At each end of a motor's stator tooth, this piece keeps 52 turns of 0.83 mm wire off the iron and in shape while a nozzle winds them. Heights count from the tooth's end face and radii from the shaft axis: the tooth's neck is 5.4 mm wide between radii 21.6 and 33, a 2 mm hole lies at 34.2, the next tooth's half begins 15° away, a separator of 0.25 mm paper stands between the two with 0.25 mm of play and reaches 6.9 mm up, and slot paper stands 3 mm past the iron. The coil's head builds up 2.4 mm at the inner end and 5.3 mm at the outer; at one end of each tooth two terminal pins of 1.05 mm stand at radius 34.7, 6.5° to each side, from 4.5 mm up, and a circuit board rests at 12.5 mm. The rotor turns inside radius 19.5, the winding reaches about 130 °C, and 288,000 are needed a year.

PPS-GF40 stays stiff at 130 °C and fills thin walls, and this volume pays for a mould with many cavities.

The plate is 3 mm thick, level with the slot paper, so the paper laps its flanks and leaves no gap to the iron. Over the neck its edges have a 1 mm radius, so the wire bends without a sharp corner.

Two walls, 1.2 mm thick, hold the coil. They are 6.5 and 8.5 mm high because the coil's top reaches 5.4 mm at the inner end and 8.3 mm at the outer. The posts for the pins end level with the outer wall, so the nozzle can travel round each pin. Their holes are 0.01 mm smaller than the pins and grip them over 4 mm.

A post 12.5 mm high carries the board. On the other side a 1.94 mm peg, 2.5 mm long, sets the piece on the tooth.

The part in CadQuery (millimetres):

```python
"""Insulator."""

from math import cos, radians, sin, tan
import cadquery as cq

DRAFT_OUT = 1
TEETH = 12
TOOTH_PITCH = 360 / TEETH
TOOTH_W = 5.4
YOKE_AT = 33
SHOE_AT = 21.6
PEG_AT = 34.2
PEG_D = 1.94
PEG_L = 2.5
CAP_T, CAP_WALL_T, CAP_WALLS_H, CAP_H, CAP_BACK, CAP_EDGE_R = 3, 1.2, (6.5, 8.5), 12.5, (36.4, 5.5), 1
PAPER_T = 0.25
SLOT_PLAY = 0.25
POST_R, POST_H, STANDOFF_AT, STANDOFF_R = 1.4, CAP_WALLS_H[1], 34.4, 1.3
PIN_CIRCLE_R = 34.7
PIN_ANGLE = 6.5
PIN_D = 1.05
PIN_FIT = 0.01
PIN_FOOT = 4.5


def polar(r, angle):
    return r * cos(radians(angle)), r * sin(radians(angle))


def lean(depth, angle):
    return depth * tan(radians(angle))


def slot_edge(x, inset=0):
    """Half the width that a lined tooth may take at x."""
    return lean(x, TOOTH_PITCH / 2) - ((PAPER_T + SLOT_PLAY) / 2 + inset) / cos(radians(TOOTH_PITCH / 2))


def pin_places():
    return [polar(PIN_CIRCLE_R, a) for a in (-PIN_ANGLE, PIN_ANGLE)]


def cap_walls():
    """(middle, width, height) of the walls that hold the coil's head."""
    return [(x + CAP_WALL_T / 2, 2 * slot_edge(x), high) for x, high in zip((SHOE_AT - CAP_WALL_T, YOKE_AT), CAP_WALLS_H)]


def make_plate():
    """The cap's plate: over shoe, tooth and yoke, flush with the slot so that the liners lap it."""
    (shoe_middle, short, _), (_, long, _) = cap_walls()
    shoe = cq.Workplane("XY").center(shoe_middle, 0).rect(CAP_WALL_T, short).extrude(CAP_T)
    half = [(YOKE_AT, long / 2), (YOKE_AT + CAP_WALL_T, long / 2), CAP_BACK]
    yoke = cq.Workplane("XY").polyline([*half, *((x, -y) for x, y in reversed(half))]).close().extrude(CAP_T)
    # the wire bends over the neck's rounded edges
    neck = (
        cq.Workplane("XY", origin=(SHOE_AT, 0, 0))
        .box(YOKE_AT - SHOE_AT, TOOTH_W, CAP_T, centered=(False, True, False))
        .edges("|X and >Z")
        .fillet(CAP_EDGE_R)
    )
    return neck.union(shoe).union(yoke)


def make_insulator():
    """An end cap, pegged to the tooth. The pins stand above its walls, so that the winding nozzle goes all round them."""
    insulator = make_plate()
    top = cq.Workplane("XY", origin=(0, 0, CAP_T))
    for middle, wide, high in cap_walls():
        wall = top.center(middle, 0).rect(CAP_WALL_T, wide).extrude(high - CAP_T, taper=DRAFT_OUT / 2)
        insulator = insulator.union(wall)
    posts = (
        cq.Workplane("XY", origin=(0, 0, CAP_T))
        .pushPoints(pin_places())
        .circle(POST_R)
        .extrude(POST_H - CAP_T, taper=DRAFT_OUT / 2)
    )
    standoff = (
        cq.Workplane("XY", origin=(STANDOFF_AT, 0, CAP_T))
        .circle(STANDOFF_R)
        .extrude(CAP_H - CAP_T, taper=DRAFT_OUT)
    )
    peg = (
        cq.Workplane("XY", origin=(PEG_AT, 0, 0))
        .circle(PEG_D / 2)
        .extrude(-PEG_L)
        .faces("<Z")
        .edges()
        .chamfer(0.3)
    )
    return (
        insulator.union(posts)
        .union(standoff)
        .union(peg)
        .copyWorkplane(cq.Workplane("XY", origin=(0, 0, POST_H)))
        .pushPoints(pin_places())
        .hole(PIN_D - PIN_FIT, POST_H - PIN_FOOT)
    )


result = make_insulator()
```
